The wrist of a robotic hand holds a power board between two discs, and needs a removable cover all round. Heights are measured from the lower edge of the wrist, on its axis.
- Mounting face of the arm: 59.9 mm across, 0 to 3 mm.
- Lower disc: 59.9 mm across, 3 to 8 mm.
- Upper disc: 59.9 mm across, 27 to 33.5 mm, with six radial M1.6 threads at 30.5 mm, every 60°, one of them straight at the back.
- Palm covers: a skirt 59.7 mm across from 33.7 mm up, under a shoulder at 36.2 mm.
- Power plug: at the back, about 15 by 6 mm, centred at 15.4 mm. It must be reached from outside.
- Outside diameter up to 70 mm; every gram counts.
- Handling loads only. 600 a year.

A round cover that slides over two discs is lathe work. I turn it from 6061 tube, then index it for the screw seats and the plug's window.

It is 64 mm outside and 36 mm high, 0.2 mm below the covers' shoulder. The bore is 60 mm where it has to fit: round the arm's face at the foot, and round the upper disc and skirt. Between 2.5 and 27 mm nothing needs a close fit, so the bore opens to 61.6 mm and the wall thins from 2 to 1.2 mm. That saves about 153 mm² × 24.5 mm × 2.7 g/cm³ = 10 g.

Six 1.8 mm holes with 3.7 mm counterbores leave 0.8 mm under the heads of the M1.6 screws. The window at the back is 16.5 by 7.5 mm, with rounded corners. The top outer edge is rounded to 1.5 mm for handling.

The model, in OpenSCAD:

```openscad
// Collar.

$fn = 96;

WRIST_Z = 34;
COLLAR_D = 64;
COLLAR_BORE = 60;
COLLAR_H = 36;
COLLAR_RELIEF = [61.6, 2.5, 27];  // bore and ends of its thin middle
COLLAR_SCREW_Z = 64.5;
COLLAR_SCREWS = [30:60:330];
ADAPTER_T = 3;
FLANGE_T = 5;
FLANGE_Z = WRIST_Z + ADAPTER_T;
PLUG_WINDOW = [16.5, 7.5];  // for the XT30 (2+2) plug
BOARD_T = 1.6;
POWER_BOSS_H = 3;
POWER_BOARD_Z = FLANGE_Z + FLANGE_T + POWER_BOSS_H;
PLUG_Z = POWER_BOARD_Z + BOARD_T - WRIST_Z - 1;
SCREW_CLEAR = 1.8;
SCREW_HEAD = 3.7;
COLLAR_SEAT = COLLAR_BORE / 2 + 0.8;
RIM_R = 1.5;
WINDOW_R = 1.6;
eps = 0.1;

module profile() {
    inner = COLLAR_BORE / 2;
    outer = COLLAR_D / 2;
    difference() {
        polygon(concat(
            [[inner, 0], [outer, 0]],
            [for (a = [0:5:90]) [outer - RIM_R + RIM_R * cos(a), COLLAR_H - RIM_R + RIM_R * sin(a)]],
            [[inner, COLLAR_H]]
        ));
        translate([inner - eps, COLLAR_RELIEF[1]])
            square([COLLAR_RELIEF[0] / 2 - inner + eps, COLLAR_RELIEF[2] - COLLAR_RELIEF[1]]);
    }
}

module screw_hole() {
    translate([20, 0, COLLAR_SCREW_Z - WRIST_Z])
        rotate([0, 90, 0])
            cylinder(d = SCREW_CLEAR, h = 20);
    translate([COLLAR_SEAT, 0, COLLAR_SCREW_Z - WRIST_Z])
        rotate([0, 90, 0])
            cylinder(d = SCREW_HEAD, h = 40 - COLLAR_SEAT);
}

module plug_window() {
    translate([0, 40, PLUG_Z + PLUG_WINDOW[1] / 2])
        rotate([90, 0, 0])
            linear_extrude(20)
                offset(r = WINDOW_R)
                    offset(delta = -WINDOW_R)
                        square(PLUG_WINDOW, center = true);
}

module collar() {
    difference() {
        rotate_extrude($fn = 360) profile();
        for (a = COLLAR_SCREWS)
            rotate([0, 0, a]) screw_hole();
        plug_window();
    }
}

collar();
```
